Dough chamber of a cookie press, taken off and washed after every use.

- Bore: suits a piston lip of 49.1 mm, which should press lightly all round.
- Capacity: at least 200 ml in front of the piston, whose face rests 19.5 mm inside the rear end. Length at most 165 mm.
- Ends: a ring in front and a collar behind each have three lugs, 50.7 mm across inside, with 30° flanks and a 9 mm lead. Behind the lugs there is room to 52.5 mm. The barrel's catches enter through three notches 35° wide and lock 7 mm from each end.
- A flat patterned disc seals on the front end without a gasket.
- Load: 2.5 bar inside, 471 N pulling the ends apart.
- Food grade, rust-free, under 100 g; 200,000 pieces a year.

I use 304 stainless tube, 50 mm outside with a 0.5 mm wall, which leaves a 49 mm bore. Pressure hardly loads it: 0.25 × 24.5 / 0.5 = 12 MPa. Mass is the tighter limit, and π × 49.5 × 0.5 × 145 mm³ of steel weighs about 89 g.

A length of 145 mm leaves 125.5 mm in front of the piston, or 237 ml.

The catches are three slanted ribs at each end, pressed out of the wall, so nothing is welded on. Each is 13 mm long, 3.8 mm wide and 1.2 mm high, and overlaps the lugs by 0.85 mm. Their 30° flanks and round crests suit the lugs and spare the wall, which still stretches by about a third, so the tube must be annealed.

Both ends are alike and the barrel fits either way round. They are faced square, because the disc seals there, and their edges are broken by 0.1 mm.

The part in CadQuery (millimetres):

```python
"""Barrel."""

from math import atan2, cos, degrees, pi, radians, tan
import cadquery as cq

BARREL_R, BARREL_T, BARREL_L, BARREL_EDGE = 25, 0.5, 145, 0.1  # wall and broken edges
RIB_L, RIB_W, RIB_H, RIB_IN, FLANK = 13, 3.8, 1.2, 7, 30  # ribs pressed out of the wall
STARTS = 3
LEAD = 9
NOTCH_AT = 10
TWIST = 180 / STARTS
RIB_AT = NOTCH_AT + TWIST
RIB_SLANT = degrees(atan2(LEAD, 2 * pi * (BARREL_R + RIB_H / 2)))


def both_sides(half):
    return half + [(x, -y) for x, y in reversed(half)]


def flank(r):
    """Half the width of a barrel's rib at this radius."""
    return RIB_W / 2 - (r - BARREL_R) * tan(radians(FLANK))


def rib(inset):
    """Solid form of a barrel's rib, this far under its skin."""
    foot, crest, thinner = BARREL_R - BARREL_T / 2 - inset, BARREL_R + RIB_H - inset, inset / cos(radians(FLANK))
    corners = both_sides([(crest, flank(crest) - thinner), (foot, flank(foot) - thinner)])
    profile = cq.Sketch().polygon(corners + corners[:1]).vertices(">X").fillet(BARREL_T + 0.1 - inset).reset()
    form = (
        cq.Workplane("XZ")
        .placeSketch(profile)
        .revolve(60, (0, 0, 0), (0, 1, 0))
        .rotate((0, 0, 0), (0, 0, 1), -30)
    )
    # sloping ends
    ends = (
        cq.Workplane("XY")
        .polyline(both_sides([(BARREL_R + 3, RIB_L / 2 - inset - 1.5), (BARREL_R - 3, RIB_L / 2 - inset + 0.8)]))
        .close()
        .extrude(RIB_W, both=True)
    )
    return form.intersect(ends).rotate((0, 0, 0), (1, 0, 0), RIB_SLANT)


def tube():
    return (
        cq.Workplane("XY")
        .circle(BARREL_R)
        .circle(BARREL_R - BARREL_T)
        .extrude(BARREL_L)
        .edges("%CIRCLE")
        .chamfer(BARREL_EDGE)
    )


outside, inside = rib(0), rib(BARREL_T)
places = [(z, RIB_AT + i * 360 / STARTS) for z in (RIB_IN, BARREL_L - RIB_IN) for i in range(STARTS)]

barrel = tube()
for z, angle in places:
    barrel = barrel.union(outside.rotate((0, 0, 0), (0, 0, 1), angle).translate((0, 0, z)))
for z, angle in places:
    barrel = barrel.cut(inside.rotate((0, 0, 0), (0, 0, 1), angle).translate((0, 0, z)))

result = barrel
```
